This is the moving front shell of a floor robot that weighs up to 4.1 kg and meets furniture at 0.3 m/s. Datum: body centre, heights from the floor.

- Cover the front half; stay within 195 mm of the centre.
- Move 3 mm rearward. The body's roof edge behind it has a radius of 162 mm and its top is 79.3 mm up. The fixed rear wall, radius 171, starts 2 mm behind the centre line.
- Near the ends, the roof edge's underside is 72 mm up between radius 160.4 and 162; use it to stop the ends lifting.
- Two sprung levers push forward on the inside, 29 mm up, at radius 173.8, 59° from each side.
- A lower strip fastens from below at height 21, radius 171.9, at 8°, 42° and 76° from each side, with 2.2 mm screws.
- Openings: 100 × 21 mm in front, centred 53 up; 15.2 × 7.2 mm on the right, 22 mm ahead of centre, 53 up.
- 100,000 a year.

A knock carries ½ × 4.1 × 0.3² = 0.18 J, again and again, so I want a tough shell that also looks good: ABS, injection moulded, with walls of about 2 mm.

The lower part bulges to radius 176 up to 33 mm height. That makes it touch first and gives room inside for six screw bosses. The levers press on the bulge's inner face. Above it the wall steps back to about 171, in line with the rear wall.

A lip at the top turns in to radius 165.5. It leaves 3.5 mm to the roof edge, so 0.5 mm remains at full travel. Two ribs near each end carry shelves that reach in to radius 158 under the roof edge, with 0.6 mm of play, and hold the ends down.

The shell is open below, so one core forms the inside, all but the tops of the shelves and the rib faces above them: the mould's upper half reaches down inside the lip to form those. Slides form the window and the side sensor's opening.

The model, in build123d:

```python
"""Bumper."""

import math
from build123d import *

WALL = 2
DRAFT, LEAST_DRAFT = 0.7, 0.55
SHUT_OFF = 3.5  # draft of edges along which a mould's halves pass each other
CORNER, ROOT = 1, 0.5  # inside radii between walls, and at the roots of ribs
SMALL_PILOT = 1.75
BODY_R = 171
TOP = 80
RIM_ROUND = 4
END_GAP = 4  # between the bumper's ends and the rear wall
BULGE_R, BULGE_Z, BULGE_TOP = 176, 33, 37.5
BUMPER_FOOT = 21
BUMPER_TOP = 79
BUMPER_LIP_R = 165.5
BUMPER_PARTING = [(175, BUMPER_FOOT), (174, BULGE_Z - 0.8), (171.35, BULGE_TOP - 2), (169.05, BUMPER_TOP - WALL)]  # across its ends
STRIP_SCREW_R, STRIP_SCREW_ANGLES = 171.9, (-172, -138, -104, -76, -42, -8)
WINDOW_W, WINDOW_H, WINDOW_Z = 100, 21, 53
END_RIBS = (-176, -172, -8, -4)
END_RIB_R = 158
END_RIB_Z = (66, 71.4)
WALL_SENSOR = (-22, 53)  # y, z in the bumper's right side
IR_L = 15
IR_W = 7
GLUE_PLAY = 0.2
IR_SEAT = (IR_L + GLUE_PLAY, IR_W + GLUE_PLAY)


def polar(centre, distance, angle):
    return centre[0] + distance * math.cos(math.radians(angle)), centre[1] + distance * math.sin(math.radians(angle))


def rect(x0, x1, y0, y1, radius=0):
    with BuildSketch() as sketch:
        with Locations(((x0 + x1) / 2, (y0 + y1) / 2)):
            RectangleRounded(abs(x1 - x0), abs(y1 - y0), radius) if radius else Rectangle(abs(x1 - x0), abs(y1 - y0))
    return sketch.sketch


def centred(at, width, height, radius=0):
    return rect(at[0] - width / 2, at[0] + width / 2, at[1] - height / 2, at[1] + height / 2, radius)


def outline(points, radius=0):
    """A polygon; a third number in a point rounds that corner."""
    with BuildSketch() as sketch:
        Polygon(*[p[:2] for p in points], align=None)
        for p in points:
            if corner := p[2] if len(p) > 2 else radius:
                fillet(sketch.vertices().sort_by_distance((*p[:2], 0))[0], corner)
    return sketch.sketch


def drafted(sketch, z0, z1, draft=DRAFT, on=Plane.XY):
    """The sketch lies at z0 and narrows by the draft on its way to z1."""
    solid = Part([s for f in sketch.faces() for s in extrude(f, abs(z1 - z0), dir=(0, 0, 1), taper=draft, mode=Mode.PRIVATE).solids()])
    return on.location * Pos(0, 0, z0) * (solid if z1 > z0 else solid.mirror(Plane.XY))


def revolved(profile, arc=360, start=0):
    """A profile of (radius, z) turned about z."""
    return Rot(0, 0, start) * revolve(Plane.XZ * outline(profile), Axis.Z, arc, mode=Mode.PRIVATE)


def pocket(sketch, z0, z1, draft=DRAFT, on=Plane.XY):
    add(drafted(sketch, z0, z1, draft, on), mode=Mode.SUBTRACT)


def pegs(points, d, z0, z1, draft=DRAFT, on=Plane.XY):
    """Round pegs, d across at z0."""
    end = d / 2 - abs(z1 - z0) * math.tan(math.radians(draft))
    peg = Solid.make_cone(d / 2, end, abs(z1 - z0)) if draft else Solid.make_cylinder(d / 2, abs(z1 - z0))
    return [on.location * Pos(*p, z0) * Rot(180 * (z1 < z0), 0, 0) * peg for p in points]


def holes(points, d, z0, z1, draft=0, on=Plane.XY):
    add(pegs(points, d, z0, z1, draft, on), mode=Mode.SUBTRACT)


def roots(builder, radius=ROOT, only=lambda edge: True):
    """Rounds the edges in which the last feature meets the rest."""
    fillet(builder.edges(Select.NEW).filter_by(only), radius)


def pilots(points, d, z0, z1):
    """Cored holes for thread-forming screws, which enter at z0."""
    holes(points, d + 0.06, z0, z1, LEAST_DRAFT)


def end_bevels(start, end, across, facing):
    """The mould parts across a wall's two ends on a line that leans from start to end; a bevel gives draft to the strip that lies across it. facing: the end's normal."""
    start, end, facing = Vector(start), Vector(end), Vector(facing)
    slope = Vector(across) - facing * 0.45
    plan = Face(Wire.make_polygon([start - slope, start + slope * 4, start + slope * 4 + facing * 3, start - slope + facing]))
    sliver = Solid.extrude(plan, end - start)
    add([sliver, sliver.mirror(Plane.YZ)], mode=Mode.SUBTRACT)


def leaning(value, z0, z):
    """Where a face with the least draft lies at z."""
    return value + (z - z0) * math.tan(math.radians(LEAST_DRAFT))


def on_end(radius, y, z):
    """The point of a round wall's left end."""
    return math.sqrt(radius ** 2 - y ** 2), y, z


ACROSS = Plane.YZ  # sketches in (y, z), heights along x
FORWARD = Plane.XZ  # sketches in (x, z), heights toward the front


def behind_bumper():
    """Trims its ends, with draft."""
    return drafted(rect(-200, 200, -END_GAP / 2 - 0.6, 50), TOP, 0, LEAST_DRAFT)


def strip_screws():
    return [polar((0, 0), STRIP_SCREW_R, a) for a in STRIP_SCREW_ANGLES]


def window_plan(grow=0):
    w, low, high = WINDOW_W / 2 + grow, WINDOW_Z - WINDOW_H / 2 - grow, WINDOW_Z + WINDOW_H / 2 + grow
    return outline([(2 - w, low, 6 + grow), (w - 2, low, 6 + grow), (w, high, 2.5 + grow), (-w, high, 2.5 + grow)])


def bumper_inside(z):
    return BODY_R - WALL + 0.5 - 0.0125 * (z - BULGE_Z)


def end_rib_slab():
    return drafted(rect(150, 180, -0.75, 0.75), TOP, END_RIB_Z[0] - 1)


def end_rib_neck():
    """Where a rib's shelf meets its upright, which leans for the steel that passes it."""
    return BUMPER_LIP_R - (BUMPER_TOP - WALL - END_RIB_Z[1]) * math.tan(math.radians(SHUT_OFF))


lip = BUMPER_TOP - WALL
with BuildPart() as bumper:
    add(revolved([(BULGE_R - WALL, BUMPER_FOOT), (BULGE_R, BUMPER_FOOT, 0.6), (BULGE_R - 0.2, BULGE_Z, 3), (BODY_R + 0.45, BULGE_TOP, 2),
                  (BODY_R - 0.1, BUMPER_TOP, RIM_ROUND), (BUMPER_LIP_R, BUMPER_TOP, 0.5), (BUMPER_LIP_R, lip), (bumper_inside(lip), lip, 2),
                  (bumper_inside(BULGE_TOP - 1), BULGE_TOP - 1), (BULGE_R - WALL - 0.15, BULGE_Z - 1, CORNER)], 180, 180))
    add(behind_bumper(), mode=Mode.SUBTRACT)
    for line in (BUMPER_PARTING[:2], BUMPER_PARTING[2:]):
        end_bevels(*[on_end(r, -leaning(END_GAP / 2 + 0.6, TOP, z), z) for r, z in line], (-1, 0, 0), (0, 1, 0))
    for a in STRIP_SCREW_ANGLES:  # bosses inside the bulge
        add(revolved([(bumper_inside(BUMPER_FOOT), BUMPER_FOOT), (BULGE_R - 1, BUMPER_FOOT), (BULGE_R - 1.2, BULGE_Z - 0.7),
                      (bumper_inside(BULGE_TOP - 0.5), BULGE_TOP - 0.5)], 3, a - 1.5)
            & (Rot(0, 0, a) * drafted(rect(160, 180, -2.3, 2.3), BULGE_TOP, BUMPER_FOOT - 1)))
    (low, high), wall = END_RIB_Z, bumper_inside(BULGE_Z)
    rib = outline([(END_RIB_R, high), (END_RIB_R + 0.1, low + 2), (BUMPER_LIP_R, low), (wall, low), (wall, lip + 0.3), (BUMPER_LIP_R + 0.5, lip + 0.3),
                   (BUMPER_LIP_R, lip), (end_rib_neck(), high)])
    add([Rot(0, 0, a) * (drafted(rib, -2, 2, 0, FORWARD) & end_rib_slab()) for a in END_RIBS])  # reach under the top cover's edge
    roots(bumper)
    pilots(strip_screws(), SMALL_PILOT, BUMPER_FOOT, BULGE_Z)
    pocket(window_plan(), 150, 180, 0, FORWARD)
    pocket(centred(WALL_SENSOR, *IR_SEAT), -180, -150, 0, ACROSS)

result = bumper.part
```
